Where the plain side of a pipe inspection tool presses on the steel bore, it stands on small feet. Please design one. It sits on a 2 mm panel, 61 mm to the side of the panel's centre plane, and at its own axis its top must be 14 mm above the panel. The bore's radius varies from 205 to 219 mm and is 212 mm in the middle of the range. An M5 socket screw, with a head 8.5 mm across and 5 mm high, passes through foot and panel into the structure, and clamps both; it must never touch the pipe. The panel's hole can be cut to suit you. Each foot presses with 1,530 N, wet, and may not dent the pipe. We use 72 a year.

The pipe's wall slopes where the foot meets it: asin(61 / 212) = 16.7 degrees. I tilt the top to match and crown it to R100, so that the other bores, half a degree off, still meet the crown and not an edge.

The foot is a 13 mm post of 316, turned from bar; the crown and the key's flat are then milled. The screw's head sits in a 9 mm counterbore on a 4 mm floor, so it ends 9 mm above the panel, well under the crown. The bore leaves two contact lines along the pipe, 2 mm long each. With 1,530 N they make about 270 MPa of contact pressure, which neither steel minds.

A tilted foot must not turn. Underneath is a D-shaped key, 10 mm across with its flat 4 mm from the centre, for a matching hole in the panel. It is 1.5 mm high, less than the sheet, so the screw clamps the panel and not the key.

CAD program (build123d, mm):

```python
"""Cover foot. The steel post under the screw of a cover panel. Its crown lies to the bore and meets it along the pipe, on both sides of the sunk screw, with 270 MPa at 1,530 N.
The origin lies on the foot's own axis, at the panel's outer face, with Z toward the bore and Y away from the panel's centre plane. The crown falls toward +Y, and the key's flat faces that way."""

import math
from build123d import *

CLEARANCE = {3: 3.4, 4: 4.5, 5: 5.5, 6: 6.6, 8: 8.4}
FOOT_D, FOOT_H, FOOT_CROWN_R, FOOT_BORE, FOOT_FLOOR = 13, 14, 100, 9, 4
FOOT_SLOPE = 16.7  # as the middle one of the bores slopes over the feet
FOOT_KEY_D = 10
FOOT_KEY_FLAT = 4
FOOT_KEY_H = 1.5
UP = (Align.CENTER, Align.CENTER, Align.MIN)


def polar(radius, angle):
    return radius * math.cos(math.radians(angle)), radius * math.sin(math.radians(angle))


def foot_key_sketch(play=0):
    with BuildSketch() as key:
        Circle(FOOT_KEY_D / 2 + play)
        with Locations((0, FOOT_KEY_FLAT + play)):
            Rectangle(FOOT_D, FOOT_D, align=(Align.CENTER, Align.MIN), mode=Mode.SUBTRACT)
    return key.sketch


FOOT_BLANK_H = FOOT_H + 2
FOOT_CROWN_AT = (-polar(FOOT_CROWN_R, FOOT_SLOPE)[1], FOOT_H - polar(FOOT_CROWN_R, FOOT_SLOPE)[0])

with BuildPart() as foot:
    Cylinder(FOOT_D / 2, FOOT_BLANK_H, align=UP)
    with BuildSketch(Plane.YZ):
        with Locations(FOOT_CROWN_AT):
            Circle(FOOT_CROWN_R)
    extrude(amount=FOOT_D, both=True, mode=Mode.INTERSECT)
    extrude(foot_key_sketch(), -FOOT_KEY_H)
    with Locations((0, 0, FOOT_BLANK_H)):
        CounterBoreHole(CLEARANCE[5] / 2, FOOT_BORE / 2, FOOT_BLANK_H - FOOT_FLOOR)

result = foot.part
```
